On each leg joint of a rover, a loose 2 mm lid covers the mouth through which the joint is bolted up. The lid is 193.4 mm across and lies in a 194 mm round recess, 5 mm deep. What is wanted is a part that holds it down, finishes flush with the casting round it, and gives the joint a bright edge. Two M3 threads, 8 mm deep, lie opposite each other on a 174 mm circle under the lid, which has 3.4 mm holes there. The load is only the lid's weight and light knocks, in dust and vacuum. We need eight a year.

The recess leaves 5 − 2 = 3 mm above the lid, so 3 mm sheet comes out flush. Stainless 304 can be polished and stays bright without paint, which dust would scratch.

The visible part is a ring of 193.4 mm, only 6 mm wide, pressing on the lid's rim. Its inner edge is at radius 90.7 mm, but the screws stand at 87 mm, so two tabs 14 mm wide reach inward to hold them. The tabs run on to radius 68.7 mm. A countersink for an M3 head is about 1.9 mm deep and fits within the 3 mm, so the heads are flush too.

Two screws press lightly midway between them. That is enough for a dust cover, but it would not do for a seal. The outline is laser-cut flat, then countersunk and polished.

The model, in CadQuery:

```python
"""Pod ring."""

import cadquery as cq

CLEAR = {3: 3.4, 4: 4.5, 5: 5.5, 6: 6.6, 8: 9, 10: 11, 12: 13.5}  # ISO 273
SUNK = 2.24  # ISO 10642: head over thread
LID_D = 194
RING_T = 3
RING_W = 6
TAB = (28, 14)
LID_BOLTS = (174, 2, 0)  # diameter, count, first angle

r = LID_D / 2 - 0.3
d, count, first = LID_BOLTS
ring = (
    cq.Workplane("XY")
    .circle(r)
    .circle(r - RING_W)
    .extrude(RING_T)
    .polarArray(r - TAB[0] + (TAB[0] - 2) / 2, 0, 360, 2)
    .rect(TAB[0] - 2, TAB[1])
    .extrude(RING_T)
    .faces(">Z")
    .workplane(origin=(0, 0, RING_T))
    .polarArray(d / 2, first, 360, count)
    .cskHole(CLEAR[3], SUNK * 3, 90)
)

result = ring
```
